A bench instrument of about 2 kg has a wedge-shaped steel cover that is open below and at both ends. This part closes it and stands on the feet. Heights are from the bench; y is from the middle of the depth, front negative.

- The cover is 222 mm wide. Its inner faces lie at y ±71.8 and height 80.8, and its lower edge at height 12. Its front is upright to height 23, then slopes at 50 degrees to the top.
- Inside each end the cover has three lugs tapped M3, their faces at x ±107.65, at (y, height) = (31, 72), (63, 48) and (-40.3, 46.4).
- Four rubber feet, 7 mm high, take M3 screws at 196 x 124 mm.
- A circuit board runs along the back wall, its underside at height 14.9.
- A buzzer above x 42, y -40 must be heard, and spilled liquid must get out.
- 3,000 are needed a year.

The part has to close three openings and carry 2 kg, so I make it a tray with two tall sides from one sheet of 1.2 mm DC01, laser cut, bent and powder coated. At 3,000 a year that needs no press tool.

The sides follow the cover's section 0.3 mm inside its skin, so they slide in without scraping the paint. Their outer faces are at x ±109, which sets them 2 mm back from the cover's ends. The six side holes are 3.8 mm for M3 screws, because bent sides and welded lugs never line up exactly.

Front and rear lips stand behind the cover's lower edge and close the gap there. The front one rises to height 20. The rear one stops at 13.5, which leaves 1.4 mm under the circuit board.

The feet's holes are 4.2 mm, for clinch nuts, since 1.2 mm is too thin for a thread. Seven slots of 13 x 2.5 mm under the buzzer let out sound and liquid.

CAD program (FreeCAD, mm):

```python
"""Base."""

import math
import FreeCAD as App
import Part
from FreeCAD import Vector

DEPTH = 146
DECK_Z = 82
SHEET = 1.2
BEND_R = 1.2
HEM_Z, LIP_Z, SLOPE = 12, 23, 50
DECK_Y = -DEPTH / 2 + (DECK_Z - LIP_Z) / math.tan(math.radians(SLOPE))
BACK_Y = DEPTH / 2 - SHEET
FOOT_H = 7
FOOT_PITCH = (196, 124)
SIDE_X, SEAM, BASE_LIPS = 109, 0.3, (20, 13.5)
LUG_HOLE = 8.8
LUG_DECK_Y, LUG_BACK_Z, LUG_SLOPE_S = 31, 48, 39
CLINCH_D = 4.2
VENTS = 7
VENT_PITCH = 6.5
VENT = (13, 2.5)
FLOOR_VENT_AT = (42, -40)  # under the buzzer: sound and spills get out, and air gets in
PANEL = App.Placement(Vector(0, -DEPTH / 2, LIP_Z), App.Rotation(Vector(1, 0, 0), SLOPE))


def wedge(inset, bottom, radius):
    """A sheet with the case's section, so far inside its skin."""
    front, top = -DEPTH / 2 + inset, DECK_Z - inset
    points = [
        Vector(0, front, bottom),
        Vector(0, -front, bottom),
        Vector(0, -front, top),
        Vector(0, DECK_Y + inset * math.tan(math.radians(SLOPE / 2)), top),
        Vector(0, front, LIP_Z - inset * math.tan(math.radians(45 - SLOPE / 2))),
    ]
    sheet = Part.Face(Part.makePolygon(points + points[:1])).extrude(Vector(SHEET, 0, 0))
    corners = [e for e in sheet.Edges
               if e.BoundBox.XLength > SHEET / 2 and e.CenterOfMass.z > bottom + 1]
    return sheet.makeFillet(radius, corners)


def channel(u0, u1, floor, heights, t, length):
    """A sheet that is bent into a U, along Y."""
    y = -length / 2
    r = BEND_R + t
    left, right, v = u0 + r, u1 - r, floor + r
    k = math.sqrt(0.5)

    def line(a, b):
        return Part.makeLine(Vector(a[0], y, a[1]), Vector(b[0], y, b[1]))

    def arc(u, radius, side):
        return Part.Arc(Vector(u + side * radius, y, v),
                        Vector(u + side * radius * k, y, v - radius * k),
                        Vector(u, y, v - radius)).toShape()

    section = Part.Wire([
        line((u0, heights[0]), (u0, v)),
        arc(left, r, -1),
        line((left, floor), (right, floor)),
        arc(right, r, 1),
        line((u1, v), (u1, heights[1])),
        line((u1, heights[1]), (u1 - t, heights[1])),
        line((u1 - t, heights[1]), (u1 - t, v)),
        arc(right, BEND_R, 1),
        line((right, floor + t), (left, floor + t)),
        arc(left, BEND_R, -1),
        line((u0 + t, v), (u0 + t, heights[0])),
        line((u0 + t, heights[0]), (u0, heights[0])),
    ])
    return Part.Face(section).extrude(Vector(0, length, 0))


def vents(centre):
    """The cutters for a row of slots in the floor."""
    r = VENT[1] / 2
    h = VENT[0] / 2 - r
    slot = Part.Wire([
        Part.makeLine(Vector(r, -h, 0), Vector(r, h, 0)),
        Part.Arc(Vector(r, h, 0), Vector(0, h + r, 0), Vector(-r, h, 0)).toShape(),
        Part.makeLine(Vector(-r, h, 0), Vector(-r, -h, 0)),
        Part.Arc(Vector(-r, -h, 0), Vector(0, -h - r, 0), Vector(r, -h, 0)).toShape(),
    ])
    cutter = Part.Face(slot).extrude(Vector(0, 0, SHEET))
    return [cutter.translated(Vector(centre[0] + (i - (VENTS - 1) / 2) * VENT_PITCH, centre[1], FOOT_H))
            for i in range(VENTS)]


LUG_SEATS = [
    (Vector(0, LUG_DECK_Y, DECK_Z - SHEET), Vector(0, 0, -1)),
    (Vector(0, BACK_Y, LUG_BACK_Z), Vector(0, -1, 0)),
    (PANEL.multVec(Vector(0, LUG_SLOPE_S, -SHEET)), PANEL.Rotation.multVec(Vector(0, 0, -1))),
]
SIDE_SCREWS = [seat + inward * LUG_HOLE for seat, inward in LUG_SEATS]

lip_y, bend = BACK_Y - SEAM, BEND_R + SHEET

hems = channel(-SIDE_X, SIDE_X, FOOT_H, (HEM_Z, HEM_Z), SHEET, 2 * (lip_y - bend))
lips = channel(-lip_y, lip_y, FOOT_H, BASE_LIPS, SHEET, 2 * (SIDE_X - bend))
lips = lips.rotated(Vector(0, 0, 0), Vector(0, 0, 1), 90)
side = wedge(SHEET + SEAM, FOOT_H + bend + SHEET, BEND_R)
base = hems.multiFuse([
    lips,
    side.translated(Vector(SIDE_X - SHEET, 0, 0)),
    side.translated(Vector(-SIDE_X, 0, 0)),
]).removeSplitter()

cutters = [Part.makeCylinder(1.9, 2 * SIDE_X + 2, Vector(-SIDE_X - 1, p.y, p.z), Vector(1, 0, 0))
           for p in SIDE_SCREWS]
for x in (-FOOT_PITCH[0] / 2, FOOT_PITCH[0] / 2):
    for y in (-FOOT_PITCH[1] / 2, FOOT_PITCH[1] / 2):
        cutters.append(Part.makeCylinder(CLINCH_D / 2, FOOT_H + SHEET, Vector(x, y, 0)))
cutters += vents(FLOOR_VENT_AT)

result = base.cut(cutters)
Part.show(result)
```
